Thirteen sample wells in one row, at the 9 mm pitch of a multichannel pipette: that's what this part has to form in an agarose gel. It hangs in the casting tray while the gel sets, then someone in wet gloves pulls it straight up. A well should hold 20 µL in a 5 mm thick gel, with 1 mm of gel left under it.

The tray carries it in any of four pairs of notches. From the bottom of a notch, the tray's floor is 11.5 mm down. The side walls are 125 mm apart inside and 130 mm outside, and the notches run right through them, narrowing from 2.4 mm at the top to 2.2 mm at the bottom.

It may also be parked there inside the closed tank, which leaves 132 mm of width, and 30 mm of height above the notch bottoms. Agarose is poured at about 60 °C; afterwards the part meets buffer, water and mild detergent. Plan for 5,000 a year.

SAN is stiff enough for thin teeth and stands agarose at 60 °C. The comb is injection moulded lying flat: teeth and spine share one flat face, so a simple two-part mould forms them.

Each tooth is 5.6 mm wide and 1 mm thick, and reaches 10.5 mm below the notch bottoms, 1 mm short of the tray's floor. In a 5 mm gel that makes a well of 5.6 x 1 x 4 = 22 µL. Between neighbouring wells, 9 - 5.6 = 3.4 mm of gel remains.

The spine is 2 mm thick, so it stands upright in the 2.2 mm notch bottoms with about 0.1 mm of play on each side. Its 130 mm length rests on both tray walls. Between them a 124.4 mm wide part drops 2 mm lower and keeps the row from shifting sideways; it still clears a 5 mm gel by 4.5 mm, so only the teeth touch agarose. Above the notch bottoms, 12 mm of spine gives gloved fingers a grip.

The part in CadQuery (millimetres):

```python
"""Comb. Lies flat as moulded; its shoulders, on y = 0, rest in the tray's notches."""

import cadquery as cq

WALL = 2.5
GEL_W = 125
NOTCH_Z = 14
COMB_T, COMB_H, TOOTH_T, TOOTH_W, WELL_PITCH, WELLS, WELL_FLOOR = 2, 12, 1, 5.6, 9, 13, 1  # comb

tooth_l = NOTCH_Z - WALL - WELL_FLOOR

spine = (
    cq.Workplane("XY")
    .box(GEL_W + 2 * WALL, COMB_H, COMB_T, centered=(True, False, False))
    .edges("|Z and >Y")
    .fillet(4)
    .union(cq.Workplane("XY").box(GEL_W - 0.6, 4, COMB_T, centered=(True, True, False)))
)

teeth = (
    cq.Workplane("XY", origin=(0, -tooth_l / 2, 0))
    .rarray(WELL_PITCH, 1, WELLS, 1)
    .rect(TOOTH_W, tooth_l)
    .extrude(TOOTH_T)
)

comb = spine.union(teeth)

result = comb
```
